- Guards the blades of a mower deck all round; two pieces close the ring.
- Datum: the deck top's underside, at its centre; x rearward, y across.
- Deck top: 486 mm along x, 802 mm along y, with fully round ends.
- Two blades sweep 310 mm circles centred at (70, −143) and (−70, 143), from 76 to 91 mm below the datum. Their end washers reach 98 mm down.
- The ground is 131 mm down at the lowest cut.
- Clippings leave at the rear through an outlet about 200 mm wide. A hood 224 mm wide is welded over it, and a ramp 300 mm wide to the front.
- Stones hit at up to 49 m/s; wet grass sticks to it.
- 200 a year.

Following the deck's outline gives straight front and rear walls and round ends of 243 mm radius. A strip cut flat and rolled to a U does this without tooling. It is 3 mm DC01, because it takes the stones. The tips keep 15 mm off its inside.

The height is 99 mm. The lower edge then lies 1 mm below the blades' end washers and 32 mm above the ground at the lowest cut.

The joint runs through the middle of front and rear. Each strip carries half of the 210 × 50 mm outlet as a notch at one end. The notch sits at mid-height, with 24.5 mm of wall above and below. The lower band still covers the blades, and the strip is the same either way up. Turned over, it makes the other half, so one cutting program and one roll setting serve both.

The part in build123d (millimetres):

```python
"""Deck skirt, the half on the -y side. The origin is at its mid-height, 49.5 below the deck top's underside."""

from build123d import *

SEAM = 0.1  # gap at a weld
DECK_R = 243
DECK_Y = 158
DECK_H = 102
DECK_T = 3
SKIRT_T = 3
OUTLET_W = 210
OUTLET_H = 50
SKIRT_H = DECK_H - DECK_T

with BuildPart() as skirt:
    with BuildSketch():
        SlotCenterToCenter(2 * DECK_Y, 2 * DECK_R, rotation=90)
        SlotCenterToCenter(2 * DECK_Y, 2 * (DECK_R - SKIRT_T), rotation=90, mode=Mode.SUBTRACT)
    extrude(amount=SKIRT_H / 2, both=True)
    with BuildSketch(Plane.YZ.offset(DECK_R)):  # the band under the outlet still covers the blades
        RectangleRounded(OUTLET_W, OUTLET_H, 10)
    extrude(amount=-SKIRT_T, mode=Mode.SUBTRACT)
    split(bisect_by=Plane.XZ.offset(SEAM / 2))

result = skirt.part
```
